A light gun must see one small spot of a television screen 1 to 2 m away. This part throws an image of the screen onto a pinhole in front of a light sensor. Distances are along the axis from the shoulder that it rests on, in mm.
- The seat is a bore in a black plastic tube, 16.92 across and 1.6 deep. The shoulder's opening is 16 across.
- The pinhole, 1.8 across, is 60 behind the shoulder.
- The spot seen at 2 m, blur included, must stay under 80.
- In front, the housing has a 16 hole whose outer edge is 4.0 ahead of the shoulder. Nothing may stand out of it, as the gun is set down on its muzzle.
- Once fitted, it may not shift or rattle; no glue.
- 300,000 a year, low cost.

With the pinhole 60 mm back, I need a focal length of about 61. Acrylic has an index of 1.49, so one surface of 30 mm radius gives 30/0.49 = 61, and the other can be flat. Injection moulding in polished inserts is much cheaper than ground glass at this volume.

The flat side rests on the shoulder. The spot at 2 m is 1.8 x 2000/61.7 = 58 mm. The image falls about 1.4 behind the pinhole, and that blur widens the spot to about 70.

The curved face is 15.4 across and rises 1.0 from a rim 1.6 thick, which fills the seat's depth. At 2.6 in all, the crown stays 1.4 inside the muzzle's edge.

The rim is 17.0 across, 0.08 over its bore, so it presses in and stays. A flat, 0.3 deep, takes the gate, so its stub doesn't foul the bore and lies outside the clear area.

The model, in CadQuery:

```python
"""Lens. Plano-convex, with a rim that has a flat for the gate; the plane side is z = 0."""

import cadquery as cq

MUZZLE_BORE = 16
LENS_D = 17
LENS_RIM = 1.6
LENS_R = 30
GATE_FLAT = 0.3

clear = MUZZLE_BORE / 2 - 0.3
crown = LENS_RIM + LENS_R - (LENS_R ** 2 - clear ** 2) ** 0.5
arc_mid = (clear / 2, crown - LENS_R + (LENS_R ** 2 - (clear / 2) ** 2) ** 0.5)

lens = (
    cq.Workplane("XZ")
    .lineTo(LENS_D / 2, 0)
    .lineTo(LENS_D / 2, LENS_RIM)
    .lineTo(clear, LENS_RIM)
    .threePointArc(arc_mid, (0, crown))
    .close()
    .revolve(360, (0, 0), (0, 1))
)

gate = (
    cq.Workplane("XY", origin=(LENS_D / 2 - GATE_FLAT, 0, 0))
    .box(LENS_D, LENS_D, LENS_D, centered=(False, True, True))
)

result = lens.cut(gate)
```
